A toy robot's head turns on a hollow nylon post, and a nylon crank below swings it. Design what links them. x is left, y rearward from the post's axis; z is above the floor.

Post: 11 mm across with two flats, 9.04 mm apart, below z 41.85, where they end in steps. The flats face left and right when the head looks straight ahead. A clip ring, 18.5 mm outside, sits under our part with its top at z 36. Above, another lever starts at z 42. Two screw heads, 4.9 mm across and centred 9.2 mm from the post's axis, hang under it down to z 39.84 and swing with it.

Crank: axis at x -15.05, y -24, plate top at z 35.85, with a 4 mm pointed pin circling at 12 mm radius, 96 times a minute. The body is lowered onto that pin blind, with the pin set near the right-hand end of the swing and the head turned right until our arm meets a rib of the body, 26 mm from the post's axis and 2 degrees past that end. A second 4 mm pin circles at 10.6 mm radius round x 15.05, y -24, through the same heights, and must never be touched.

If a child twists the head at the end of its swing, the pin carries 13 N. 100,000 a year, greased, indoors.

Post and crank are both nylon, so this lever is moulded in acetal.

It is a 2.6 mm thick arm with a 4.2 mm slot for the pin, long enough for the full 24 mm that the pin moves along it. The crank's axis is 28.3 mm from the post, so the head swings asin(12/28.3) = 25 degrees each way. The slot's lower edge has a 1 mm chamfer that finds the pin's point as the body comes down.

The arm is 9.6 mm wide. That leaves 2.7 mm beside the slot. If one side took the load alone, it would see 13 N × 10 mm / 2.6 mm³ = 50 MPa, still below acetal's yield, and the closed tip shares the load with the other side. A much wider arm could touch the other crank's pin, as only about 0.5 mm is left between the arm's full swing and that pin's circle.

The hub runs from z 36 to 41.8, which gives the flats nearly 6 mm of grip and keeps it 0.2 mm under the lever above. Over the arm it narrows to 13.2 mm, which leaves a wall of 1 mm at its round sides and 0.14 mm to the screw heads, so it must not be made thicker there. The arm's top, at z 39.4, runs 0.4 mm under those heads. Its bore has the post's two flats and is tightest at the foot, with draft opening it upward.

The model, in build123d:

```python
"""Neck lever. Keyed on the post's two flats. It bears a hand that twists the head against the crank's dead centre."""

import math
from build123d import *

DRAFT, LEAST_DRAFT = 0.7, 0.56  # degrees
AXLE_Y = -24
SPREAD = 0.1  # added to each centre distance
CRANK_MODULE = 1
CRANK_TEETH = 30
NECK_THROW = 12
CRANK_PIN_D = 4
CRANK_X = CRANK_MODULE * CRANK_TEETH / 2 + SPREAD / 2
CRANK_REACH, CRANK_BEARING = math.hypot(CRANK_X, AXLE_Y), math.degrees(math.atan2(CRANK_X, -AXLE_Y))  # from the post's axis, and off straight ahead
SLOT_LEAD = 1
NECK_HUB_Z = 36  # top of the clip ring
NECK_LEVER_Z = 36.8
WAIST_LEVER_Z = 42
LEVER, LEVER_WIDTH = 2.6, 9.6
POST_D = 11
POST_FLAT = 4.5


def cut(*tools):
    add([*tools], mode=Mode.SUBTRACT)


def peg(root, tip, d, draft=DRAFT):
    """A round boss, pin or hole that is d across at its tip and grows toward its root."""
    way = Vector(tip) - Vector(root)
    place = Plane(root, z_dir=way)
    if not draft:
        return Solid.make_cylinder(d / 2, way.length, place)
    return Solid.make_cone(d / 2 + way.length * math.tan(math.radians(draft)), d / 2, way.length, place)


def block(xs, ys, zs, tip=None, draft=DRAFT):
    """A box. With tip ("+Z", "-Y" ...) it is a drafted rib or pocket whose sizes hold at that end."""
    spans = [sorted(span) for span in (xs, ys, zs)]
    if tip is None:
        return Solid.make_box(*(b - a for a, b in spans), Plane([a for a, _ in spans]))
    k = "XYZ".index(tip[1])
    ends = spans[k][:: 1 if tip[0] == "+" else -1]
    (u0, u1), (v0, v1) = spans[k - 2], spans[k - 1]
    rims = []
    for w, g in zip(ends, (abs(ends[1] - ends[0]) * math.tan(math.radians(draft)), 0)):
        corners = [(w, u0 - g, v0 - g), (w, u1 + g, v0 - g), (w, u1 + g, v1 + g), (w, u0 - g, v1 + g)]
        rims.append(Wire.make_polygon([c[-k:] + c[:-k] for c in corners]))
    return Solid.make_loft(rims, ruled=True)


def about(middle, half):
    return middle - half, middle + half


ALL = about(0, 200)


def hub(d, start, end):
    return peg((0, 0, start), (0, 0, end), d)


def fork(bearing, throw, z, hub_d):
    """A lever about the post's axis with a slot for a crank pin; it points so many degrees to the left of straight ahead (-y)."""
    place = Plane.XY.offset(z).rotated((0, 0, bearing - 90))
    with BuildPart(mode=Mode.PRIVATE) as lever:
        with BuildSketch(place):
            Circle(hub_d / 2)
            with Locations(((CRANK_REACH + throw) / 2, 0)):
                SlotCenterToCenter(CRANK_REACH + throw, LEVER_WIDTH)
            with Locations((CRANK_REACH, 0)):
                SlotCenterToCenter(2 * throw + 0.6, CRANK_PIN_D + 0.2, mode=Mode.SUBTRACT)
        extrude(amount=LEVER)
        chamfer(lever.faces().sort_by(Axis.Z)[0].inner_wires()[0].edges(), SLOT_LEAD)
    return lever.part


top = WAIST_LEVER_Z - 0.2
with BuildPart() as lever:
    add(fork(-CRANK_BEARING, NECK_THROW, NECK_LEVER_Z, POST_D + 6))
    add([hub(POST_D + 3.6, NECK_LEVER_Z + 1, NECK_HUB_Z), hub(POST_D + 2.2, NECK_LEVER_Z + 1, top)])
    cut(peg((0, 0, top + 1), (0, 0, NECK_HUB_Z - 1), POST_D + 0.04, LEAST_DRAFT)
        & block(about(0, POST_FLAT + 0.04), ALL, (NECK_HUB_Z - 1, top + 1), "-Z", LEAST_DRAFT))

result = lever.part
```
